The right forearm of a toy robot houses a dart launcher; this is its front half, meeting the rear half on the plane through the drum axis. Heights start at the forearm's lower end, and x is outboard from that axis. A collar, 46.6 mm across with a 50.6 mm flange at 2.3 to 4.1 mm, hangs from the lower end. The upper arm ends in a 26 mm neck between faces at 62.4 and 64.6 mm, with a 31.2 mm flange below and a 4 mm key to 15.2 mm radius; it mustn't turn. An 11.2 mm square striker at x 12 slides 5 mm, from height 14. The rear half's seat for the striker's spring reaches 7 mm past the seam, at x 6.4 to 17.6 and heights 28 to 29.7. The drive, between heights 30.2 and 50.4 with its screw heads, reaches 27.1 mm forward and has 2.4 mm ears on the seam, holed at x 14.9 and −21.5, height 39.4. A 6 × 10 × 4 mm switch, holed at x −1.8, height 18.1, lies just ahead of the seam. A child pushes the collar with 10 N. One a robot, 100,000 a year.

Everything in the launcher is laid into this half before the other closes, so it carries the seats, except those of the striker's spring and the drum pinion's hub, which are in the rear half. I mould it in ABS with 2 mm walls, 2.3 mm at the elbow guard; all seats face the seam, so the mould opens straight. Left solid, the raised plate on the inboard side would be 3.6 mm thick, and the guard plate's foot, below height 8, about 5 mm. Both would sink, so they are hollowed from behind to 2 mm, and the collar's shelf runs whole through the foot's hollow.

At the lower end, a 46.7 mm opening and a shelf above it trap the collar's flange. At the top, a 2 mm web with a 26.2 mm bore fits the upper arm's groove, and a 4.2 mm slot takes its key.

Three ribs guide the striker on its sides and front with 0.2 mm of play. Two bosses meet the drive's ears 1.2 mm ahead of the seam, and a notched cradle keeps the switch square on its own boss.

The barrel swells to about 67 mm across, which clears the drive. Three more bosses take the closing screws from the rear. A raised plate runs on upward as an elbow guard with 0.6 mm rounded edges.

The model, in FreeCAD:

```python
"""Right forearm front.

y is up, with the forearm's lower end at y = 175.5, and the drum axis stands at x = 129. The seam is z = 0.
The half is drawn toward +z and mirrored at the end, so the finished part lies on the -z side, which is the robot's front."""

import math
import FreeCAD as App
import Part
from FreeCAD import Vector

WALL = 2
RIB = 1.2  # at its tip
DRAFT = 0.7
WINDOW = 3  # draft of a window's edge, on which cavity and core shut
CONE = 6  # draft of a ring-shaped face that stands across the parting
TALL = 50  # above any shell
PLAY = 0.2
PILOT_D, PILOT_L = 2.1, 18
BOSS_D = 5.5
SPIGOT_D, SPIGOT_H = 4.6, 1
LEAF_TRAVEL = 1
WRIST_R = 13  # the groove that the forearm closes on
FOREARM_X = 129
CUFF_TOP = 240
CUFF_R = 20.3
BARREL = [(175.5, 30.3), (182, 32.3), (198, 33.5), (212, 33), (222, 31.8), (230, 28.8), (235, 24.8)]
GUARD = [(174, 34.2), (198, 36.6), (228, 34.8), (252, 29.4), (275.5, 20.4)]
GUARD_PLATE = [(147, 176.2), (142, 184), (130, 192), (129, 219), (147.5, 233), (147, 250), (143.5, 272.5), (170, 276.5), (170, 176.2)]
GUARD_ROOM = [(148.5, 184), (143, 186), (132, 193.2), (131, 218), (146.4, 229.8), (146.2, 250), (141.5, 278), (172, 278), (172, 184)]
GUARD_FOOT = [(148.1, 178.2), (144.4, 184), (144.4, 188), (172, 188), (172, 178.2)]  # the foot's hollow, which runs up into the guard's room
GUARD_FREE, GUARD_EDGE = 233, 0.6  # above this height the guard stands free, and its edges are rounded
INNER_PLATE = [(90, 180.5), (107.5, 179.5), (108.5, 188), (117.5, 195), (117.5, 208), (110.5, 213), (109, 230), (90, 230)]
INNER_STEP = [(90, 228), (108, 228), (110.5, 233.5), (90, 233.5)]
RIGHT_FOREARM_SCREWS = [(156.5, 230.5), (158, 190), (109, 199)]
HAND_R = 23.3
HAND_TOP = 179.6
RIM_TOP = 184.1
STRIKER_X = 12
STRIKER_W = 11.2
STRIKER_T = 11.2
STROKE = 5
STRIKER_LOW = 189.5
STRIKER_STOP = 203.5
LAUNCHER_Z = 214.9
SEAT_T = 1.7  # the striker spring's seat
MODULE = 0.5
PINION = 10
PINION_SHIFT = 0.3
WORM_WHEEL = 24
AXLE_WHEEL = 28
DRUM_PINION = 12
DRUM_WHEEL = 66
WORM_D = 6
DRIVE_EARS = (15.2, -21.2)
DRIVE_MIDDLE = -1.8
EAR_T = 2.4
LEAF_BLOCK = (6, 10, 4)
LEAF_HOLE_UP = 5.5
CRADLE_SPAN, CRADLE_H = 4.8, 1.6
FOREARM = Vector(FOREARM_X, 0, 0)


def polar(radius, angle, about=(0, 0)):
    return about[0] + radius * math.cos(math.radians(angle)), about[1] + radius * math.sin(math.radians(angle))


def mesh_distance(pinion, wheel):
    return MODULE * ((pinion + wheel) / 2 + PINION_SHIFT)


WORM_WHEEL_AT = (8.5, -(WORM_D + MODULE * WORM_WHEEL) / 2)
AXLE_WAY = 26
AXLE_AT = polar(mesh_distance(PINION, AXLE_WHEEL), AXLE_WAY, WORM_WHEEL_AT)
LAUNCHER_MIDDLE = math.sqrt(mesh_distance(DRUM_PINION, DRUM_WHEEL) ** 2 - (AXLE_AT[0] - DRIVE_MIDDLE) ** 2) + AXLE_AT[1]
SHOT_SWITCH = Vector(FOREARM_X - 1.8, RIM_TOP + STROKE - LEAF_TRAVEL, 0)
LAUNCHER_MOUNTS = [(FOREARM_X + y - LAUNCHER_MIDDLE, LAUNCHER_Z) for y in DRIVE_EARS]


def outline_at(outline, z, inset):
    """The outline of corners (x, y) at the level z, moved inward by inset."""
    corners = [Vector(x, y, 0) for x, y in outline]
    turn = math.copysign(1, sum(a.cross(b).z for a, b in zip(corners, corners[1:] + corners[:1])))
    points = []
    for before, corner, after in zip(corners[-1:] + corners[:-1], corners, corners[1:] + corners[:1]):
        into, out = (corner - before).normalize(), (after - corner).normalize()
        shift = Vector(0, 0, turn).cross(into + out) * (inset / (1 + into.dot(out)))
        points.append(corner + shift + Vector(0, 0, z))
    return Part.makePolygon(points + points[:1])


def prism(outline, start=0, end=TALL, inset=0, draft=DRAFT):
    """A drafted extrusion: the outline holds at start and narrows toward end, or widens if draft is negative."""
    shrink = abs(end - start) * math.tan(math.radians(draft))
    return Part.makeLoft([outline_at(outline, start, inset), outline_at(outline, end, inset + shrink)], True, True)


def rectangle(x0, y0, x1, y1):
    return [(x0, y0), (x1, y0), (x1, y1), (x0, y1)]


def rib(x0, y0, x1, y1, tip=0, root=TALL):
    """A rib that grows from its tip toward the wall."""
    return prism(rectangle(x0, y0, x1, y1), tip, root, draft=-DRAFT)


def peg(d, start, end, at=(0, 0), draft=DRAFT):
    """A drafted round: d across at start, narrower toward end, or wider if draft is negative."""
    height = abs(end - start)
    return Part.makeCone(d / 2, d / 2 - height * math.tan(math.radians(draft)), height,
                         Vector(at[0], at[1], start), Vector(0, 0, math.copysign(1, end - start)))


def post(d, tip, at=(0, 0), root=TALL):
    return peg(d, tip, root, at, -DRAFT)


def turned(profile):
    """Half a body of revolution about y, from points (y, radius). Steps are coned for draft, and so are ends that have no step to a bore."""
    true = [(profile[0][0], 0), *profile, (profile[-1][0], 0)]
    points = [list(point) for point in true]
    for k, ((y0, r0), (y1, r1)) in enumerate(zip(true, true[1:])):
        if y0 == y1 and (r0 * r1 or [y for y, _ in profile].count(y0) == 1):
            points[k + (r1 > r0)][0] += (r1 - r0) * math.tan(math.radians(CONE))
    corners = [Vector(-r, y, 0) for y, r in points]
    face = Part.Face(Part.makePolygon(corners + corners[:1]))
    return face.revolve(Vector(0, 0, 0), Vector(0, 1, 0), 180)


def spindle(profile, wall=0):
    """Half a smooth body of revolution about y through points (y, radius), with drafted flat ends."""
    curve = Part.BSplineCurve()
    curve.interpolate([Vector(-r, y, 0) for y, r in profile])
    length = curve.length()
    side, ways = [], []
    for k in range(9):
        point, way = curve.getD1(curve.parameterAtDistance(length * k / 8, curve.FirstParameter))
        way.normalize()
        side.append(point + Vector(0, 0, -wall).cross(way))
        ways.append(way)
    side = [side[0] - ways[0] * 3, *side, side[-1] + ways[-1] * 3]
    flank = Part.BSplineCurve()
    flank.interpolate(side)
    back = Part.makePolygon([side[-1], Vector(0, side[-1].y, 0), Vector(0, side[0].y, 0), side[0]])
    face = Part.Face(Part.Wire([flank.toShape(), *back.Edges]))
    solid = face.revolve(Vector(0, 0, 0), Vector(0, 1, 0), 180)
    return solid.common(prism(rectangle(-TALL, profile[0][0], TALL, profile[-1][0]), inset=wall))


def bosses(places, tip=0, root=TALL):
    """Screw bosses with cored pilot holes."""
    return [post(BOSS_D, tip, at, root).cut(peg(PILOT_D, tip, tip + math.copysign(PILOT_L, root - tip), at, 0.55)) for at in places]


def spigots(places):
    """The boss tips that locate one half in the other."""
    return [peg(SPIGOT_D, 0, -SPIGOT_H, at).cut(peg(PILOT_D, 0, -SPIGOT_H, at, -0.55)) for at in places]


def leaf_cradle(seat):
    """A leaf switch lies on this boss at the level seat, and the notches of two ribs keep it square."""
    half = LEAF_BLOCK[0] / 2 + 0.05
    low, high = [rib(-half - RIB, y - RIB / 2, half + RIB, y + RIB / 2, seat - CRADLE_H)
                 for y in (LEAF_HOLE_UP - CRADLE_SPAN / 2, LEAF_HOLE_UP + CRADLE_SPAN / 2)]
    notch = prism(rectangle(-half, 0, half, LEAF_BLOCK[1]), seat, seat - CRADLE_H - 1, draft=-3)
    boss = bosses([(0, LEAF_HOLE_UP)], seat)[0]
    return boss.fuse(low.cut(notch)).fuse(high.cut(notch))


def forearm_outside():
    guard = spindle(GUARD).translated(FOREARM).common(prism(GUARD_PLATE))
    skin = max(guard.Faces, key=lambda face: face.Area)
    guard = guard.makeFillet(GUARD_EDGE, [edge for edge in skin.Edges if edge.CenterOfMass.y > GUARD_FREE and edge.CenterOfMass.z > 1])
    form = spindle(BARREL).translated(FOREARM)
    form = form.fuse(turned([(232, CUFF_R), (CUFF_TOP, CUFF_R), (CUFF_TOP, WRIST_R - 1)]).translated(FOREARM))
    form = form.fuse(guard)
    form = form.fuse(spindle(BARREL, -1.6).translated(FOREARM).common(prism(INNER_PLATE)))
    form = form.fuse(spindle(BARREL, -0.8).translated(FOREARM).common(prism(INNER_STEP)))
    return form.removeSplitter()


def guard_room():
    """The room under the elbow guard."""
    room = spindle([*GUARD, (282, 17.4)], 2.3).translated(FOREARM)
    return room.common(prism(GUARD_ROOM, inset=-0.3, draft=WINDOW))


def forearm_room():
    shelf = HAND_TOP + 0.4
    room = spindle(BARREL, WALL).translated(FOREARM)
    # hollows the inner plate, which is raised by 1.6
    room = room.fuse(spindle(BARREL, WALL - 1.6).translated(FOREARM).common(prism(INNER_PLATE, inset=WALL)))
    # and the guard plate's foot, before the shelf crosses it
    room = room.fuse(spindle(GUARD, WALL).translated(FOREARM).common(prism(GUARD_FOOT)))
    room = room.cut(prism(rectangle(80, shelf, 180, shelf + RIB), draft=-DRAFT))  # holds the hand's flange down
    room = room.fuse(turned([(170, HAND_R + 0.05), (186, HAND_R + 0.05)]).translated(FOREARM))
    cuff = turned([(228, CUFF_R - WALL), (CUFF_TOP - WALL, CUFF_R - WALL), (CUFF_TOP - WALL, WRIST_R + 0.1),
                   (CUFF_TOP + 4, WRIST_R + 0.1)]).common(prism(rectangle(-30, 220, WRIST_R + 3, 250)))
    room = room.fuse(cuff.translated(FOREARM))
    notch = prism(rectangle(-2.1, CUFF_TOP - 3, 2.1, CUFF_TOP + 2), WRIST_R + 2.4, 0, draft=-DRAFT)
    return room.fuse(notch.translated(FOREARM))


def forearm_half():
    inboard, outboard = STRIKER_X - STRIKER_W / 2 - PLAY, STRIKER_X + STRIKER_W / 2 + PLAY
    low, high = STRIKER_LOW + 0.5, STRIKER_STOP + SEAT_T
    # the striker's channel; the rear half closes it with the spring's seat
    guide = [
        rib(inboard - RIB, low, inboard, high),
        rib(outboard, low, outboard + RIB, high),
        rib(STRIKER_X - RIB / 2, low, STRIKER_X + RIB / 2, STRIKER_STOP - 0.3, STRIKER_T / 2 + PLAY),
    ]
    room = forearm_room().fuse(guard_room())
    for boss in bosses(RIGHT_FOREARM_SCREWS):
        room = room.cut(boss)
    for wall in guide:
        room = room.cut(wall.translated(FOREARM))
    for boss in bosses(LAUNCHER_MOUNTS, EAR_T / 2):
        room = room.cut(boss)
    room = room.cut(leaf_cradle(LEAF_BLOCK[2]).translated(SHOT_SWITCH))
    half = forearm_outside().cut(room)
    for spigot in spigots(RIGHT_FOREARM_SCREWS):
        half = half.fuse(spigot)
    return half.removeSplitter()


result = forearm_half().mirror(Vector(0, 0, 0), Vector(0, 0, 1))
Part.show(result)
```
